At the outer end of a console's swing arm, a level tube meets an upright one. Design the corner that joins them, 120 a year.

The datum is the upright tube's axis, at the arm's underside.
- Level tube: 60 mm square outside, 54 mm inside. It ends 114 mm from the axis, with its centre 33 mm up. Two 6.6 mm holes in its rear wall are 22.5 mm from the end, 18 mm above and below its centre.
- Upright tube: 80 x 60 mm outside, 74 x 54 mm inside, long side along the arm. It starts 130 mm up. Two 6.6 mm holes in its rear wall are 22.5 mm above its end, 25.2 mm either side of the axis.

Both tubes are milled out to these inside sizes for 46 mm from their ends, with a 6.5 mm radius in the corners; beyond that they are 2 mm narrower inside. Four console cables up to 6 mm thick must be drawn round the corner.

The console weighs 15 kg, and hands add 100 N up to 346 mm from the axis. Operators' knees pass below, so no sharp corners there. A groove, 20 mm wide and 1 mm deep, runs along the level tube's sides and should run out here.

The holes in the tubes' walls ask for threads behind them, so the corner plugs into both tubes. I mill it from one block of 6061: two plugs, a shoulder for each tube and the cable way, with no weld to pull it out of square.

Each plug is 45 mm long and 0.1 mm smaller than its tube, with a bevelled tip to find the way in. M6 threads in the rear side draw it against the tube's wall.

The body is 64 mm wide and stands 2 mm proud of the tubes' sides. A 28 mm bore comes in from the level tube and meets a 30 mm well from above, wide enough to fish four cables through.

The lower outer corner is cut away by 55 x 35 mm and its edges are bevelled by 4 mm, for the knees. The inner corner has a 12 mm radius. The groove turns upwards and ends on the body.

Two more edges are eased by 2 mm. The body's lower edge at the level tube's end stands 3 mm below the tube, where knees pass, and would catch them if it were square: it is bevelled, and so are the short slanting edges beside it. The edge where bore and well cross, on the inside of the bend, would skin the cables as they are drawn through if it were sharp: a long burr rounds it through the well.

At the level plug's root, the load gives 100 x 0.46 + 147 x 0.114 = 63 N m, under 3 MPa.

The part in CadQuery (millimetres):

```python
"""Elbow. Its origin lies under the riser's middle."""

import math

import cadquery as cq

PITCH = {3: 0.5, 4: 0.7, 5: 0.8, 6: 1, 8: 1.25, 12: 1.75, 16: 2}
CORE = {3: 2.5, 4: 3.3, 5: 4.2, 6: 5, 8: 6.8, 12: 10.2, 16: 14}
LEAD_IN = 0.5
ARM_REACH = 354
ARM_WIDTH = 64
ARM_HEIGHT = 66
LINK_ENDS = (92, 240)
LINK = (60, 60)
RISER = (80, 60)
FLUTE, ELBOW_BEVEL = (20, 1), 4  # the flute runs along both sides of the arm: width, depth
SOCKET_WALL, SOCKET_RADIUS = 3, 6.5  # the tubes' ends are milled out to fit the spigots
ELBOW_TOP = 130
ELBOW_CHAMFER = (55, 35)
SHOULDER_BEVEL = 2  # where the body stands below the level tube
SPIGOT = 45
SPIGOT_PLAY = 0.1
SPIGOT_SCREWS = 36
CABLE_BORE = 28
CABLE_WELL = 30
CABLE_ROUND = 2  # on the inside of the cables' bend
LEFT = (-1, 0, 0)
BACK = (0, 1, 0)
BOTH = (-1, 1)


def tapped(body, points, y, d, depth):
    """Blind threads, drilled three pitches deeper, at points (x, z) of the back face at y."""
    spots = cq.Workplane("XZ", origin=(0, y, 0)).pushPoints(points)
    thread = spots.circle(d / 2).extrude(depth)
    core = spots.circle(CORE[d] / 2).extrude(depth + 3 * PITCH[d])
    return body.cut(thread).cut(core)


def spigot(plane, tube, end):
    """Plugs into a tube of the arm."""
    width, height = [side - 2 * SOCKET_WALL - SPIGOT_PLAY for side in tube]
    section = cq.Sketch().rect(width, height).vertices().fillet(SOCKET_RADIUS + 0.5)
    plug = cq.Workplane(plane).placeSketch(section).extrude(SPIGOT)
    return plug.faces(end).edges().chamfer(2 * LEAD_IN)


def flutes(body, width, line):
    """On both sides of a piece of the arm, along a line of (x, z)."""
    for y in (FLUTE[1] - width / 2, width / 2):
        for a, b in zip(line, line[1:]):
            dx, dz = b[0] - a[0], b[1] - a[1]
            flute = (
                cq.Workplane("XZ", origin=(0, y, 0))
                .center((a[0] + b[0]) / 2, (a[1] + b[1]) / 2)
                .slot2D(math.hypot(dx, dz) + FLUTE[0], FLUTE[0], math.degrees(math.atan2(dz, dx)))
                .extrude(FLUTE[1])
            )
            body = body.cut(flute)
    return body


def cable_way(body, tip, top):
    """A level bore meets a well from above. They are cut in two halves: the upper one has the inside of the bend, which is rounded."""
    middle = ARM_HEIGHT / 2
    bore = cq.Workplane(cq.Plane((0, 0, middle), (0, 0, -1), LEFT)).circle(CABLE_BORE / 2).extrude(-tip)
    well = cq.Workplane("XY", origin=(0, 0, middle - 8)).circle(CABLE_WELL / 2).extrude(top - middle + 8)
    for k in BOTH:
        half_space = cq.Workplane("XY").box(2 * ARM_REACH, ARM_WIDTH, 2 * ARM_REACH).translate((0, 0, middle + k * ARM_REACH))
        hollow = bore.union(well).intersect(half_space)
        if k > 0:
            bend = cq.selectors.BoxSelector(
                (-CABLE_WELL, -ARM_WIDTH, middle + 0.1), (0, ARM_WIDTH, middle + CABLE_WELL / 2)
            )
            hollow = hollow.edges(bend).fillet(CABLE_ROUND)
        body = body.cut(hollow)
    return body


SPIGOT_SIDE = LINK[0] / 2 - SOCKET_WALL - SPIGOT_PLAY / 2
ELBOW_FLUTE = [(LINK_ENDS[1] - ARM_REACH, ARM_HEIGHT / 2), (-24, ARM_HEIGHT / 2), (12, 56)]


def link_screws(x):
    return [(x, (ARM_HEIGHT + k * SPIGOT_SCREWS) / 2) for k in BOTH]


def riser_screws(x, z):
    return [(x + k * SPIGOT_SCREWS * 0.7, z) for k in BOTH]


start, half = LINK_ENDS[1] - ARM_REACH, RISER[0] / 2 + 1
elbow = (
    cq.Workplane("XZ")
    .polyline([(start, 0), (half - ELBOW_CHAMFER[0], 0), (half, ELBOW_CHAMFER[1]), (half, ELBOW_TOP), (-half, ELBOW_TOP), (-half, ARM_HEIGHT), (start, ARM_HEIGHT)])
    .close()
    .extrude(ARM_WIDTH / 2, both=True)
    .edges(cq.selectors.NearestToPointSelector((-half, 0, ARM_HEIGHT)))
    .fillet(12)
)
elbow = (
    elbow.faces("|Y")
    .edges()
    .filter(lambda e: e.Center().z < ELBOW_CHAMFER[1] / 2 + 1 or e.Center().x > half - 1)
    .chamfer(ELBOW_BEVEL)
)
elbow = elbow.faces("<X").edges().filter(lambda e: e.Center().z < ELBOW_BEVEL).chamfer(SHOULDER_BEVEL)
elbow = flutes(elbow, ARM_WIDTH, ELBOW_FLUTE)
elbow = elbow.union(spigot(cq.Plane((start, 0, ARM_HEIGHT / 2), BACK, LEFT), LINK, "<X"))
elbow = elbow.union(spigot(cq.Plane.named("XY", (0, 0, ELBOW_TOP)), RISER, ">Z"))
elbow = cable_way(elbow, start - SPIGOT, ELBOW_TOP + SPIGOT)
elbow = tapped(elbow, link_screws(start - SPIGOT / 2) + riser_screws(0, ELBOW_TOP + SPIGOT / 2), SPIGOT_SIDE, 6, 11)

result = elbow
```
